- Dock on top of a bench instrument, from which a 0.35 kg hand controller hangs and can be lifted with one hand.
- Datum: tower's front face (y 0, rearward), roof top (z 0), mid-width (x 0).
- Roof: upper edge rounded to a radius of 3 mm; M3 threads at x ±25, y 12. Keep clear of x −19 to 6 behind y 11, where tubes rise; tower and dock slide off forward past them.
- Controller's back: flat, 95 mm high, leaning 30° rearward from upright, lower edge at y −32.2, z −53.5. Measured up the back from there:
  - a pocket 69 mm wide and 7.2 deep, opening from 8 to 19 mm, its upper wall rising inward at 45°;
  - magnets at x ±56, 76 mm up.
- Screen (x −69 to 41, 16 to 84 mm up) and keys (x 61 to 73) take 5 N presses without the controller rocking.
- Splashes occur.
- Make 150 a year.

The magnets need steel and the shape is all flat faces, so the dock is cut from 1.52 mm DC01 and bent, then coated against splashes.

A foot 80 mm wide is screwed to the roof. From it a slope runs down the controller's back. Two wings rise beside the foot, parted from it by 2 mm slits, so the backing is 144 mm wide and at its sides reaches from 2 to 86 mm up. The magnets meet steel, and presses fall within the outline, except on the keys' last millimetre.

The hook is a 68 mm tongue freed by a window in the slope and turned up at 45°. It reaches 6.7 mm into the pocket, and the controller's weight draws it down against the slope.

A 5 N press at the lower edge, 61.5 mm from the fold, gives 308 N mm, or about 10 MPa across 80 mm. A notch open to the rear lets the foot pass the tubes.

CAD program (CadQuery, mm):

```python
"""Cradle. The part's x and y start at the brief's datum, but its z starts at the bench, 256 below the roof's top."""

import math
import cadquery as cq

TOWER_W = 118
TOWER_TOP = 256
MID_X = TOWER_W / 2
CLEAR = {3: 3.4, 4: 4.5}
SHEET_T, SHEET_R = 1.52, 2
HAND_T = 20
HAND_TILT = 30
HAND_AT = (MID_X, -49.5, 212.5)
CRADLE_W, CRADLE_LOW, CRADLE_TOP = 144, 2, 86  # it backs screen, keys and lower edge, so a press doesn't lever the controller off
CRADLE_FOOT, CRADLE_BACK, CRADLE_SLIT, CRADLE_SLIT_L, CRADLE_R = 80, 17, 2, 8, 2
CRADLE_SCREWS, CRADLE_NOTCH = [(-25, 12), (25, 12)], (39, 10, 66)
HOOK_W, HOOK_Y, HOOK_L, HOOK_ANGLE, HOOK_WINDOW = 68, 16, 9.5, 45, 32  # an upturned hook, down which the controller's weight draws it on to the cradle


def outline(corners):
    """A polygon; a third number rounds that corner."""
    points = [c[:2] for c in corners]
    sketch = cq.Sketch().polygon(points + points[:1])
    for x, y, r in (c for c in corners if len(c) > 2):
        sketch = sketch.reset().vertices(cq.selectors.NearestToPointSelector((x, y, 0))).fillet(r)
    return sketch.reset()


def bent(corners, thickness, radius):
    """The section of a bent strip: corners lie on one face, and the sheet lies to their left."""
    points = [cq.Vector(*c) for c in corners]
    ways = [(b - a).normalized() for a, b in zip(points, points[1:])]
    lefts = [cq.Vector(-w.y, w.x) for w in ways]
    mitres = [lefts[0], *((p + q) * (1 / (1 + p.dot(q))) for p, q in zip(lefts, lefts[1:])), lefts[-1]]
    turns = [0, *(p.cross(q).z for p, q in zip(ways, ways[1:])), 0]
    near = [(p.x, p.y, *([radius + thickness * (t > 0)] if t else [])) for p, t in zip(points, turns)]
    far = [((p + m * thickness).x, (p + m * thickness).y, *([radius + thickness * (t < 0)] if t else [])) for p, m, t in zip(points, mitres, turns)]
    return outline(near + far[::-1])


HAND = cq.Location(HAND_AT, (90 - HAND_TILT, 0, 0))


def on_hand(x, y, z):
    return (HAND * cq.Location((x, y, z))).toTuple()[0]


HOOK_RISE, HOOK_OUT = math.cos(math.radians(HOOK_ANGLE)), math.sin(math.radians(HOOK_ANGLE))


def cradle_corners():
    """The face of the cradle that looks at the controller, seen from the right: foot and slope."""
    _, y, z = on_hand(0, CRADLE_LOW, -HAND_T)
    top = TOWER_TOP + SHEET_T
    return [(CRADLE_BACK, top), (y + (top - z) * math.tan(math.radians(HAND_TILT)), top), (y, z)]


def hook_corners():
    """The same face along the hook, from its tip down to the cradle's lower edge."""
    return [on_hand(0, y, depth - HAND_T)[1:] for y, depth in ((HOOK_Y + HOOK_L * HOOK_RISE, HOOK_L * HOOK_OUT), (HOOK_Y, 0), (CRADLE_LOW, 0))]


def cradle_face():
    """The right half of the slope, in the controller's x and y, with a wing that rises beside the foot."""
    side, slit = CRADLE_W / 2, CRADLE_FOOT / 2 + CRADLE_SLIT
    root = CRADLE_LOW + math.dist(*cradle_corners()[1:]) - CRADLE_SLIT_L
    return outline([(0, root), (0, CRADLE_LOW), (side, CRADLE_LOW, 5), (side, CRADLE_TOP, 5), (slit, CRADLE_TOP, CRADLE_R), (slit, root)])


slope = cq.Workplane(cq.Plane(cq.Location((-MID_X, 0, 0)) * HAND))

# Foot and middle of the slope
foot = (
    cq.Workplane("YZ")
    .workplane(offset=-CRADLE_FOOT / 2)
    .placeSketch(bent(cradle_corners(), SHEET_T, SHEET_R))
    .extrude(CRADLE_FOOT)
    .edges("|Z")
    .fillet(CRADLE_R)
)
wing = slope.workplane(offset=-HAND_T - SHEET_T).placeSketch(cradle_face()).extrude(SHEET_T)
part = foot.union(wing).union(wing.mirror("YZ"))

# The opening in the slope that frees the hook, with a relief at each end of its bend
half, bend = HOOK_W / 2 + CRADLE_SLIT, HOOK_Y - CRADLE_SLIT
behind = slope.workplane(offset=-HAND_T - 5)
window = behind.placeSketch(
    outline([(-half, bend), (half, bend), (half, HOOK_WINDOW, CRADLE_R), (-half, HOOK_WINDOW, CRADLE_R)])
).extrude(HAND_T + 5)
reliefs = (
    behind.pushPoints([(s * (half - CRADLE_SLIT / 2), bend) for s in (-1, 1)])
    .circle(CRADLE_SLIT / 2)
    .extrude(HAND_T + 5)
)
part = part.cut(window).cut(reliefs)

# Hook, with its tip's corners rounded
hook = (
    cq.Workplane("YZ")
    .workplane(offset=-HOOK_W / 2)
    .placeSketch(bent(hook_corners(), SHEET_T, SHEET_R))
    .extrude(HOOK_W)
    .faces(">Z")
    .edges("not |X")
    .fillet(CRADLE_R)
)
part = part.union(hook)

# Screw holes and notch in the foot
x0, y0, x1 = CRADLE_NOTCH
roof = cq.Workplane("XY", origin=(0, 0, TOWER_TOP))
screws = roof.pushPoints(CRADLE_SCREWS).circle(CLEAR[3] / 2).extrude(SHEET_T)
notch = (
    roof.center((x0 + x1) / 2 - MID_X, (y0 + 2 * CRADLE_BACK) / 2)
    .rect(x1 - x0, 2 * CRADLE_BACK - y0)
    .extrude(SHEET_T)
    .edges("|Z")
    .fillet(CRADLE_R)
)
part = part.cut(screws).cut(notch)

result = part
```
